Customers change the work they assemble, so nest and clamp must come off the moving table as one unit and go back in the same place. This plate joins them. Datum: the table's middle; sizes are across and rearward.

- Table, below: M5 threads at ±66, -72 and 108; two 6 mm dowels at ±66, -50, standing 7 proud.
- Nest, above: M5 threads at ±36, -71 and 73; two 6 mm dowels at 0, -71 and 73, standing 8 down.
- Clamp cylinder, above: foot 42 by 40 about 0, 107; M5 threads at ±15, ±14 from there.

The table ends at 130 front and rear, and a post stands 79 to one side. The clamp presses the work with up to 106 N at 0, 43, and its cylinder pulls up as much. The plate rides at 14 m/s², so weight counts. 600 a year.

Phenolic laminate weighs about half as much as aluminium: 156 by 216 by 12 mm comes to roughly 0.6 kg instead of 1.1. It is milled from sheet, from both sides, and needs no coating.

The clamp bends the plate with 106 N x 64 mm = 6.8 N·m. Over 156 by 12 mm that is 1.8 MPa, so strength doesn't set the thickness. The screws do: heads sink 6 deep and 6 mm is left under them. Nest and cylinder are screwed from below, so their heads must lie flush with the table. The four table screws go in from above, where they can be reached with the fixture loaded.

Each pair of dowels has one round hole and one slot along the line between them. The hole places the piece and the slot only stops it turning, so small errors in dowel spacing don't jam it.

The part in build123d (millimetres):

```python
"""Subplate."""

from build123d import *

CUT = Mode.SUBTRACT
UP = (0, 0, 1)
DOWN = (0, 0, -1)
RIGHT = (1, 0, 0)
BACK = (0, 1, 0)


def both(size, middle=0):
    return middle - size, middle + size


def grid(xs, ys, zs=0):
    """Every combination of the given coordinates."""
    xs, ys, zs = (v if isinstance(v, (tuple, list, range)) else [v] for v in (xs, ys, zs))
    return [(x, y, z) for x in xs for y in ys for z in zs]


CLEAR = {3: 3.4, 4: 4.5, 5: 5.5, 6: 6.6, 8: 9}
COUNTERBORE = {3: 6.2, 4: 7.8, 5: 9.5, 6: 11}
DOWEL_D = 6
DOWEL_SEAT = 6.03
LEAD_IN = 0.4
SUBPLATE_W, SUBPLATE_Y, SUBPLATE_T = 156, (-88, 128), 12
FIXTURE_SCREWS, FIXTURE_DOWELS = (both(66), (-72, 108)), (both(66), -50)  # four M5, and two dowels ISO 2338 6 m6
NEST_SCREWS = (both(36), (-71, 73))
CLAMP_Y = 107
CLAMP_SCREWS = (both(15), both(14))


def span(size):
    """A pair of limits, or a width about zero."""
    return sorted(size) if isinstance(size, (tuple, list)) else both(size / 2)


def facing(at, way):
    return Location(Plane(origin=at, z_dir=way))


def rods(points, way, d, length, mode=Mode.ADD):
    with Locations(*(facing(p, way) for p in points)):
        Cylinder(d / 2, length, align=(Align.CENTER, Align.CENTER, Align.MIN), mode=mode)


def holes(points, way, d, depth):
    rods(points, way, d, depth, CUT)


def outline(plane, corners):
    """A sketch through corners (a, b) or (a, b, radius)."""
    with BuildSketch(plane) as sketch:
        Polygon(*(c[:2] for c in corners), align=None)
        for a, b, r in (c for c in corners if len(c) > 2 and c[2]):
            fillet(sketch.vertices().sort_by_distance((a, b, 0))[0], r)
    return sketch.sketch


def rectangle(a, b, r=0):
    (a0, a1), (b0, b1) = span(a), span(b)
    return [(a0, b0, r), (a1, b0, r), (a1, b1, r), (a0, b1, r)]


def prism(axis, corners, length, mode=Mode.ADD):
    """An outline extruded along X (drawn in y, z), Y (x, z) or Z (x, y)."""
    low, high = span(length)
    plane, way = {"X": (Plane.YZ.offset(low), RIGHT), "Y": (Plane.XZ.offset(-low), BACK), "Z": (Plane.XY.offset(low), UP)}[axis]
    extrude(outline(plane, corners), high - low, dir=way, mode=mode)


def lead_ins(points, way, d):
    """Chamfers at the mouths of bores."""
    with Locations(*(facing(p, way) for p in points)):
        Cone(d / 2 + LEAD_IN, d / 2 - LEAD_IN, 2 * LEAD_IN, align=(Align.CENTER, Align.CENTER, Align.MIN), mode=CUT)


def seats(points, way, d, depth):
    holes(points, way, d, depth)
    lead_ins(points, way, d)


def screw_holes(points, way, size, depth, sink=0):
    holes(points, way, CLEAR[size], depth)
    if sink:
        holes(points, way, COUNTERBORE[size], sink)


def slots(points, length, width, depth, angle=0, plane=Plane.XY):
    """Round-ended slots, cut from the plane along its normal."""
    with BuildSketch(plane) as sketch:
        with Locations(*(p[:2] for p in points)):
            SlotOverall(length, width, rotation=angle)
    extrude(sketch.sketch, depth, mode=CUT)


def locating_holes(points, way, depth):
    """One dowel places the piece, the other turns it by a slot."""
    placing, turning = points
    seats([placing], way, DOWEL_SEAT, depth)
    slots([turning], DOWEL_D + 3, DOWEL_D + 0.1, way[2] * depth, 90 * (placing[0] == turning[0]), Plane.XY.offset(turning[2]))


with BuildPart() as part:
    prism("Z", rectangle(SUBPLATE_W, SUBPLATE_Y, 2), (0, SUBPLATE_T))
    screw_holes(grid(*FIXTURE_SCREWS, SUBPLATE_T), DOWN, 5, SUBPLATE_T, 6)
    locating_holes(grid(*FIXTURE_DOWELS), UP, SUBPLATE_T)
    locating_holes(grid(0, NEST_SCREWS[1], SUBPLATE_T), DOWN, SUBPLATE_T)
    screw_holes(grid(*NEST_SCREWS), UP, 5, SUBPLATE_T, 6)
    with Locations((0, CLAMP_Y)):
        screw_holes(grid(*CLAMP_SCREWS), UP, 5, SUBPLATE_T, 6)

result = part.part
```
